- This part centres a plastic fan wheel on a motor's shaft and drives it.
- Datum: the shaft's 12 mm shoulder; distances run toward the shaft's end.
- Shaft: ground to 7.98 mm, with a flat 3.3 mm from its axis; an M8 thread begins 12 mm from the shoulder.
- A 16 mm washer and a lock nut clamp the part against the shoulder.
- The wheel is moulded round it in glass-filled nylon, from 1 to 10.5 mm, in a boss about 21.4 mm across.
- Speed up to 26,000 rpm; 1,000 W at 22,000 rpm, so 0.43 N·m.
- Damp air, sometimes with salt or detergent.
- 150,000 are needed a year.

Nylon creeps under a nut, so the clamp has to run through metal only. The hub is 13 mm long: it stands 1 mm proud of the plastic at the shoulder and 2.5 mm at the washer. It also covers the first 1 mm of thread, so the washer can be drawn tight.

The bore is 8 mm, 0.02 mm over the shaft, because any play becomes imbalance at this speed. A flat in the bore takes the torque.

Outside, a 13 mm cylinder carries a hexagon, 16 mm across flats and 4 mm thick, in mid-length. The hexagon keys the plastic against turning, and its faces keep the wheel from sliding along. Its corners still leave about 1.5 mm of nylon round them.

Stainless steel resists the damp. At this volume pressing and sintering makes the D-shaped bore and the hexagon without machining, as every side is straight along the press. As sintered, an 8 mm bore scatters by 0.02 to 0.04 mm, as much as the whole play or more, so a sizing stroke must then bring it to between 8.000 and 8.015 mm.

The model, in CadQuery:

```python
"""Impeller hub. Moulded into the impeller: it centres on the shaft, takes the nut's grip, and its flat drives.

The shaft's shoulder is at z = 5, and the shaft's end lies toward -z.
"""

import math
import cadquery as cq

SHAFT_D = 8
SHAFT_FLAT = 3.3
HUB_D = 13
HUB_HEX = 16
HUB_TOP = 5
HUB_LOW = -8

hub = cq.Workplane("XY", origin=(0, 0, HUB_LOW)).circle(HUB_D / 2).extrude(HUB_TOP - HUB_LOW)

grip = (
    cq.Workplane("XY", origin=(0, 0, -3))
    .polygon(6, HUB_HEX / math.cos(math.radians(30)))
    .extrude(4)
)

flat_x = SHAFT_FLAT + 0.03
flat_y = math.sqrt((SHAFT_D / 2) ** 2 - flat_x**2)
bore = (
    cq.Workplane("XY", origin=(0, 0, HUB_LOW))
    .moveTo(flat_x, flat_y)
    .threePointArc((-SHAFT_D / 2, 0), (flat_x, -flat_y))
    .close()
    .extrude(HUB_TOP - HUB_LOW)
)

result = hub.union(grip).cut(bore)
```
